When a hand lever that locks a drone's folding arm is pushed down, this catch must snap onto a fixed pin and keep vibration from lifting the lever by more than 3°; a finger must free it. The lever is aluminium, 18 mm wide. From 22 mm beyond its pivot, each flank tapers inward by 7.7°, and the tapered flank offers a flat 26 mm long and 7 mm high. Measured from the start of that taper, along the line of the tapered flank, the shut lever has the pin's centre 6.9 mm back toward the pivot and 5 mm below the flat's mid-height. The pin is 3.3 to 3.5 mm across and stands 3 mm out from the lever's 18 mm wide part. It meets the catch from below. Wet use, 1,200 a year.

A leaf spring with a hole does the whole job in one piece. I laser-cut it from 0.5 mm 301 spring strip and make one bend.

A 7 mm wide strip lies on the tapered flank, held by two M3 screws. Because it follows the taper's line, its hole stands about 0.9 mm off the lever's parallel part. It has to spring out about 2.1 mm to pass the pin. With some 20 mm free beyond the screw's head, that gives 3 x 193,000 x 0.5 x 2.1 / (2 x 20²) = about 760 MPa, which hard 301 strip stands.

The eye is 4.2 mm, so it drops over the largest pin, and with the smallest the lever can rise by under 2°. That holds with the eye centred on the pin. The screws have 0.2 mm of play to each side in their holes and stand 6.5 mm apart, which can put the eye 0.2 + 23.4 x 0.4 / 6.5 = 1.6 mm too high or too low. So the screws are tightened only with the lever shut and the eye centred on the pin. The lower edge flares out by 35°. It rides up over the pin as the lever comes down, and gives a fingertip something to pull. Left square, the flare's two free corners could cut that fingertip, so I round them by 2 mm and have all cut edges deburred before the bend is made. Of the flare's 9 mm edge, 5 mm stays straight, which is still wider than the pin.

The model, in build123d:

```python
"""Lock catch. x runs along the tapered flank from the start of its taper, away from the pivot; z points out of the flank.
y points down, and y = 0 lies at the pivot's height, 5.5 mm below the flat's mid-height."""

import math
from build123d import *

CLEAR = {3: 3.4, 4: 4.5, 5: 5.5, 6: 6.6}
LUG_R = 4.5
LEVER_ARM = 66
LEVER_W = 18
LEVER_TIP_W = 11
LEVER_TAPER = (22, 48)
LEVER_UNDER = 5
LEVER_RISE = 5
LINK_L = 50.95  # length of the link from the lever's far pin to the pin that the catch snaps onto
CATCH_T = 0.5
CATCH_STRIP = (2, 9)
CATCH_END = 26.5
CATCH_HEAD = 9
CATCH_EYE = 4.2
CATCH_SCREWS = (16.5, 23)
CATCH_FLARE_AT = 2.5
CATCH_FLARE = 35
CATCH_FLARE_R = 2
CATCH_FLARE_L = 4


def polar(length, angle):
    return length * math.cos(math.radians(angle)), length * math.sin(math.radians(angle))


def span(x0, x1, y0, y1, mode=Mode.ADD):
    """A rectangle between its sides."""
    with Locations(((x0 + x1) / 2, (y0 + y1) / 2)):
        Rectangle(abs(x1 - x0), abs(y1 - y0), mode=mode)


LEVER_PIN = polar(LEVER_ARM, -LEVER_RISE)
LINK_SHUT = math.degrees(math.asin((LEVER_UNDER - LUG_R - LEVER_PIN[1]) / LINK_L))  # the link's angle to the handle, with the lever on its rest
CATCH_PIN_AT = (LEVER_PIN[0] - polar(LINK_L, LINK_SHUT)[0], LEVER_UNDER - LUG_R)
FLANK = Vector(LEVER_TAPER[1] - LEVER_TAPER[0], (LEVER_TIP_W - LEVER_W) / 2).normalized()
CATCH_HOLES = [(x, -sum(CATCH_STRIP) / 2) for x in CATCH_SCREWS]
CATCH_EYE_AT = ((CATCH_PIN_AT[0] - LEVER_TAPER[0]) / FLANK.X, -CATCH_PIN_AT[1])


def catch_outline(foot):
    """The catch's blank, with its head running down to foot."""
    with BuildSketch() as plan:
        span(CATCH_EYE_AT[0], CATCH_END, -CATCH_STRIP[1], -CATCH_STRIP[0])
        span(CATCH_EYE_AT[0] - CATCH_HEAD / 2, CATCH_EYE_AT[0] + CATCH_HEAD / 2, -CATCH_STRIP[1], foot)
        fillet([v for v in plan.vertices() if v.Y < 0], 1.5)
        with Locations(*CATCH_HOLES):
            Circle(CLEAR[3] / 2, mode=Mode.SUBTRACT)
        with Locations(CATCH_EYE_AT):
            Circle(CATCH_EYE / 2, mode=Mode.SUBTRACT)
    return plan.sketch


with BuildPart() as catch:
    extrude(catch_outline(CATCH_FLARE_AT), CATCH_T)
    revolve(catch.faces().sort_by(Axis.Y)[-1], Axis((0, CATCH_FLARE_AT, CATCH_T + CATCH_FLARE_R), (1, 0, 0)), CATCH_FLARE)
    extrude(catch.faces().filter_by(GeomType.PLANE).sort_by(Axis.Y)[-1], CATCH_FLARE_L)
    fillet(catch.faces().sort_by(Axis.Y)[-1].edges().sort_by(SortBy.LENGTH)[:2], 2)  # the free corners, where a fingertip pulls

result = catch.part
```
